Design the large gear in the first stage of a robot's slewing drive. It turns a hollow sun gear round a cable passage.

- Pinion: 22 teeth, module 2, 20° pressure angle, 100 mm from the wheel's axis. Motor peak 30 N m, 3,000 rpm.
- Seat (datum): the sun gear's flange, 100 mm across, with a 69.9 mm pilot and six M5 threads on an 84 mm circle.
- Above the seat, a fixed iron hub of 50 mm radius hangs down to 23 mm. Beyond it the roof is at 25 mm.
- The side wall is at 88 mm radius.
- Runs in grease, both ways, with frequent reversals.
- Play in the mesh shows at the gripper.
- Yearly need: 300.

A centre distance of 100 mm with 22 teeth of module 2 leaves 78 teeth for the wheel, 160 mm over the tips and 8 mm clear of the wall.

The pinion's peak force is 30 / 0.022 = 1.36 kN. Over a 20 mm face the tooth root sees about 1,360 / (20 x 2 x 0.43) = 79 MPa, which is modest. The pitch line runs at 6.9 m/s and reverses often, so wear decides the material: 16MnCr5, hobbed and case-hardened. The bore is ground to 70 mm afterwards, so that it fits the pilot. The teeth are thinned by 0.1 mm for running play.

The M5 heads are 5 mm high. On a full 20 mm body they would reach 25 mm and hit the fixed hub at 23. A recess of 120 mm diameter leaves a 14 mm web there, so the heads end at 19 mm.

The part in CadQuery (millimetres):

```python
"""Centre wheel."""

import math
import cadquery as cq

LEAD = 0.5  # lead-in chamfer
CLEARANCE = {3: 3.4, 4: 4.5, 5: 5.5, 6: 6.6, 8: 9, 10: 11, 12: 13.5, 16: 18}
MODULE = 2
WHEEL_TEETH = 78
BACKLASH = 0.1
GEAR_FACE = {"bottom": 304, "top": 324}
WHEEL_BOLTS = {"thread": 5, "circle": 84, "screws": 6}
WHEEL_BORE, WHEEL_RECESS, WHEEL_WEB = 70, 120, 14


def polar(radius, angle):
    return radius * math.cos(math.radians(angle)), radius * math.sin(math.radians(angle))


WHEEL_TIP = MODULE * (WHEEL_TEETH + 2) / 2
WHEEL_WIDTH = GEAR_FACE["top"] - GEAR_FACE["bottom"]
WHEEL_SECTION = [
    (WHEEL_BORE / 2, LEAD),
    (WHEEL_BORE / 2 + LEAD, 0),
    (WHEEL_TIP - LEAD, 0),
    (WHEEL_TIP, LEAD),
    (WHEEL_TIP, WHEEL_WIDTH - 1),
    (WHEEL_TIP - 1, WHEEL_WIDTH),
    (WHEEL_RECESS / 2 + LEAD, WHEEL_WIDTH),
    (WHEEL_RECESS / 2, WHEEL_WIDTH - LEAD),
    (WHEEL_RECESS / 2, WHEEL_WEB),
    (WHEEL_BORE / 2, WHEEL_WEB),
]


def spur_outline(teeth):
    """Involute teeth of 20 degrees, the first on +x."""
    pitch, pressure = MODULE * teeth / 2, math.radians(20)
    base, root, tip = pitch * math.cos(pressure), pitch - 1.25 * MODULE, pitch + MODULE + 0.2

    def involute(r):
        a = math.acos(min(base / r, 1))
        return math.tan(a) - a

    def half(r):
        return math.degrees((math.pi * MODULE - 2 * BACKLASH) / (4 * pitch) + involute(pitch) - involute(r))

    radii = [root + (tip - root) * k / 6 for k in range(7)]
    sketch = cq.Workplane("XY").moveTo(*polar(root, -half(root)))
    for k in range(teeth):
        middle = 360 * k / teeth
        sketch = (
            sketch.spline([polar(r, middle - half(r)) for r in radii[1:]], includeCurrent=True)
            .lineTo(*polar(tip, middle + half(tip)))
            .spline([polar(r, middle + half(r)) for r in radii[-2::-1]], includeCurrent=True)
            .lineTo(*polar(root, middle + 360 / teeth - half(root)))
        )
    return sketch.close()


blank = cq.Workplane("XZ").polyline(WHEEL_SECTION).close().revolve(360, (0, 0, 0), (0, 1, 0))
teeth = spur_outline(WHEEL_TEETH).extrude(WHEEL_WIDTH)
holes = (
    cq.Workplane("XY")
    .polarArray(WHEEL_BOLTS["circle"] / 2, 0, 360, WHEEL_BOLTS["screws"])
    .circle(CLEARANCE[WHEEL_BOLTS["thread"]] / 2)
    .extrude(WHEEL_WEB)
)

result = blank.intersect(teeth).cut(holes)
```
